A push cap on a toy's belly should squeak without batteries. Design the part that pumps air through the reed and lifts the cap again.

The datum is the end of a fixed tube, with z toward the cap. The tube is 15.6 mm inside and 18.6 mm outside. Air must not escape between it and your part. A reed, up to 8.6 mm across, stands on the axis in the tube and reaches z = +2.7. The cap's flat underside is at z = 23.7 at rest and comes down 7 mm. It has a central recess, 16 mm across at its mouth and deeper than you need. From z = 15.1 to 16.7, everything passes through a 30 mm hole in a circuit board.

The reed wants at least 2 mL a stroke. The baby's push may reach 10 N at the end of the stroke, and the cap must not rattle at rest. Yearly need: 100,000.

A hollow, folded, springy body points to blow moulding, in LDPE because it flexes repeatedly and stays soft. A blown bore is never accurate, so only outside surfaces locate or seal.

Five folds at 4.8 mm pitch run between rounded crests and 17.4 mm roots. The two end crests are 28 mm across, which leaves 1 mm a side in the board's hole, and the three between them 26.1 mm. With 0.4 mm walls the mean inner diameter is 21.3 mm, so a stroke moves π/4 × 21.3² × 7 = 2.5 mL. Each fold closes by only 1.4 mm. The force at full stroke is about 7 N by estimate, still to be tested.

The folded part is 24 mm long for a room of 23.7 mm. That preload presses the flat shoulder on the tube's end as a seal and keeps the cap quiet.

A neck 15 mm across and 4 mm long centres it in the tube, with a 14.2 mm bore round the reed. A 15.4 mm nose centres the other end in the cap.

CAD program (FreeCAD, mm):

```python
"""Bellows. Only its outside, which the mould forms, fits anything. The neck is 0.4 thick like the folds, round a bore of 14.2 that clears the reed"""

import math

import FreeCAD as App
import Part
from FreeCAD import Vector

GAP = 0.3
BELLOWS_D, BELLOWS_ROOT_D, BELLOWS_FOLDS, BELLOWS_PITCH, BELLOWS_T = 28, 16, 5, 4.8, 0.4  # 2.5 mL a stroke
BELLOWS_NOSE, BELLOWS_NECK = (15.4, 2.5), (15, 4)  # diameter and length


def outline(corners, radii):
    """A closed outline with one radius for each corner. The first and last corners lie on the axis and stay sharp."""
    edges, start = [], corners[0]
    for before, corner, after, r in zip(corners, corners[1:], corners[2:], radii[1:]):
        if r:
            u, v = (before - corner).normalize(), (after - corner).normalize()
            half = u.getAngle(v) / 2
            first, last = corner + u * (r / math.tan(half)), corner + v * (r / math.tan(half))
            via = corner + (u + v).normalize() * (r / math.sin(half) - r)
            edges += [Part.LineSegment(start, first).toShape(), Part.Arc(first, via, last).toShape()]
            start = last
        else:
            edges.append(Part.LineSegment(start, corner).toShape())
            start = corner
    edges.append(Part.LineSegment(start, corners[-1]).toShape())
    edges.append(Part.LineSegment(corners[-1], corners[0]).toShape())
    return Part.Face(Part.Wire(edges))


def grown(corners, radii, by):
    """The corners and radii with every side moved outwards, except the one on the axis."""
    normals = [(b - a).normalize().cross(Vector(0, -1, 0)) for a, b in zip(corners, corners[1:])]
    moved, rounds = [], []
    for corner, r, m, n in zip(corners, radii, normals[:1] + normals, normals + normals[-1:]):
        moved.append(corner + (m + n) * (by / (1 + m.dot(n))))
        convex = m.cross(n).y < 0
        rounds.append((r + by if convex else r - by) if r else 0)
    return moved, rounds


def bellows_form(inset=0, beyond=0):
    """Along Z from the shoulder: the neck below, the folds, and a nose that sits in the cap."""
    top, (nose_d, nose_l), (neck_d, neck_l) = BELLOWS_FOLDS * BELLOWS_PITCH, BELLOWS_NOSE, BELLOWS_NECK
    crest, root = BELLOWS_D / 2 + 0.8, BELLOWS_ROOT_D / 2 - 0.4  # corners before they are rounded
    folds = [(root if k % 2 == 0 else crest, k * BELLOWS_PITCH / 2) for k in range(2, 2 * BELLOWS_FOLDS - 1)]
    side = [(neck_d / 2, -neck_l - beyond), (neck_d / 2, 0), (BELLOWS_D / 2 - 0.3, 0), (crest - 0.7, BELLOWS_PITCH / 2), *folds,
            (crest - 0.7, top - BELLOWS_PITCH / 2), (BELLOWS_D / 2 - 0.3, top), (nose_d / 2, top), (nose_d / 2 - 0.5, top + nose_l)]
    rounds = [0, GAP / 2, 1, 1, *((0.5, 0.8)[k % 2] for k in range(len(folds))), 1, 1, GAP / 2, 1]
    corners = [Vector(x, 0, z) for x, z in [(0, -neck_l - beyond), *side, (0, top + nose_l)]]
    face = outline(*grown(corners, [0, *rounds, 0], -inset))
    return face.revolve(Vector(0, 0, 0), Vector(0, 0, 1), 360)


bellows = bellows_form().cut(bellows_form(BELLOWS_T, 1))

result = bellows
Part.show(result)
```
